Job: carry a replaceable oval rubber cup under a screw-mounted swivel. Take the rubber's top face as z = 0, with x along the oval.

Moulded into the rubber, centred on the axis:
- a recess down to z = -0.5, 10.2 mm across in x and 5.1 mm in y;
- an oval throat, 9.1 x 4.1 mm, down to z = -3.1, its mouth chamfered 0.3 mm;
- an oval groove, 10.1 x 5.1 mm, down to z = -4.9, its last 1 mm narrowing at 30 degrees a side.

Above the rubber, a screw head 7.4 mm across lies at z = 1.0 to 2.2 and needs 0.2 mm of play below. An aluminium ring comes down on it: spigot 7.535 mm js7, 6 mm bore, z = 2.2 to 4.2, with an 8 mm shoulder at the top. This part must hold to that ring airtight. A 3 mm hexagon key and the air pass along the axis.

The rubber must go on by hand, seal, stay on at 20 N and not turn at 0.1 N m. Width in y is limited to 10 mm. We make 5,000 a year.

Two joints shape this part: a press fit above and a snap fit below.

The collar is 9 mm across and 4 mm high, bored 7.5 mm H7 and 3.4 mm deep, which gives the head its play. With 0.043 mm of interference its 0.75 mm wall sees about 215 MPa of hoop stress, or an equivalent 237 with the contact pressure. 6061-T6 yields at about 240, so the bore is plugged during anodising to keep its size.

The foot is 10.5 x 5.5 mm, 0.2 mm a side over the groove, so the rubber is stretched round it and seals. It stands out 0.5 mm beside the neck and 0.75 mm at the ends. A 30 degree lead-in opens the throat, and 0.4 mm stays free below for overtravel. The neck is 4.5 mm wide for grip, but 9 mm long, just short of the throat, so that it does not bow the cup. The oval and the flange's flats stop turning.

A 3.5 mm bore passes the key. Collar, flange and bores are turned from bar; flats, neck and foot are milled.

The part in OpenSCAD (millimetres):

```openscad
// Frame. The black collar, on an oval neck and barbed foot that carry the cup and key it against turning.
//
// z = 0 is the underside of the collar, 0.2 mm above the rubber's top face.

$fn = 96;

COLLAR_D = 9;
COLLAR_HEIGHT = 4;
COLLAR_CHAMFER = 0.2;
COLLAR_BORE = 7.5;  // H7, for the seat ring and the stud's head
COLLAR_FLOOR = 0.6;
EDGE_BREAK = 0.1;  // at the mouth of the collar's bore
FLANGE_D = 10;
FLANGE_HEIGHT = 0.7;
FLATS = 5.5;
NECK_HEIGHT = 2.6;
NECK_LENGTH = 9;  // just clear of the throat's ends, so that the body stays straight and the lip flat
BARB = 0.5;  // the foot stands out so far beside the neck
FOOT_LENGTH = 10.5;
FOOT_LAND = 0.4;
FOOT_LEAD_HEIGHT = 1;
FOOT_LEAD_ANGLE = 30;
KEY_BORE = 3.5;  // passes the air and the hexagon key
KEY_BORE_CHAMFER = 0.2;
NECK_WIDTH = FLATS - 2 * BARB;
FOOT_HEIGHT = FOOT_LAND + FOOT_LEAD_HEIGHT;
FOOT_TOP = -FLANGE_HEIGHT - NECK_HEIGHT;
FOOT_BOTTOM = FOOT_TOP - FOOT_HEIGHT;
EPS = 0.01;

module flange() {
    translate([0, 0, -FLANGE_HEIGHT])
        linear_extrude(FLANGE_HEIGHT)
            intersection() {
                circle(d = FLANGE_D);
                square([FLANGE_D + 1, FLATS], center = true);
            }
}

// Runs a little into the flange and the foot
module neck() {
    translate([0, 0, FOOT_TOP - EPS])
        linear_extrude(NECK_HEIGHT + 2 * EPS)
            hull()
                for (side = [-1, 1])
                    translate([side * (NECK_LENGTH - NECK_WIDTH) / 2, 0])
                        circle(d = NECK_WIDTH);
}

module foot() {
    lead = FOOT_LEAD_HEIGHT * tan(FOOT_LEAD_ANGLE);
    hull()
        for (side = [-1, 1])
            translate([side * (FOOT_LENGTH - FLATS) / 2, 0, FOOT_BOTTOM]) {
                cylinder(h = FOOT_LEAD_HEIGHT, r1 = FLATS / 2 - lead, r2 = FLATS / 2);
                translate([0, 0, FOOT_LEAD_HEIGHT])
                    cylinder(h = FOOT_LAND, d = FLATS);
            }
}

module collar() {
    r = COLLAR_D / 2;
    rotate_extrude()
        polygon([
            [0, 0],
            [r, 0],
            [r, COLLAR_HEIGHT - COLLAR_CHAMFER],
            [r - COLLAR_CHAMFER, COLLAR_HEIGHT],
            [0, COLLAR_HEIGHT]
        ]);
}

// Cutter that goes down from z = 0, with a 45 degree chamfer at its mouth
module chamfered_bore(d, depth, chamfer) {
    r = d / 2;
    rotate_extrude()
        polygon([
            [0, -depth],
            [r, -depth],
            [r, -chamfer],
            [r + chamfer + EPS, EPS],
            [0, EPS]
        ]);
}

difference() {
    union() {
        // Flange, with its two flats
        flange();
        neck();
        // Foot, with its lead-in
        foot();
        collar();
    }
    // Bore for the stud's head and the seat ring
    translate([0, 0, COLLAR_HEIGHT])
        chamfered_bore(COLLAR_BORE, COLLAR_HEIGHT - COLLAR_FLOOR, EDGE_BREAK);
    // Way for the air and the key
    translate([0, 0, FOOT_BOTTOM])
        mirror([0, 0, 1])
            chamfered_bore(KEY_BORE, COLLAR_FLOOR - FOOT_BOTTOM + EPS, KEY_BORE_CHAMFER);
}
```
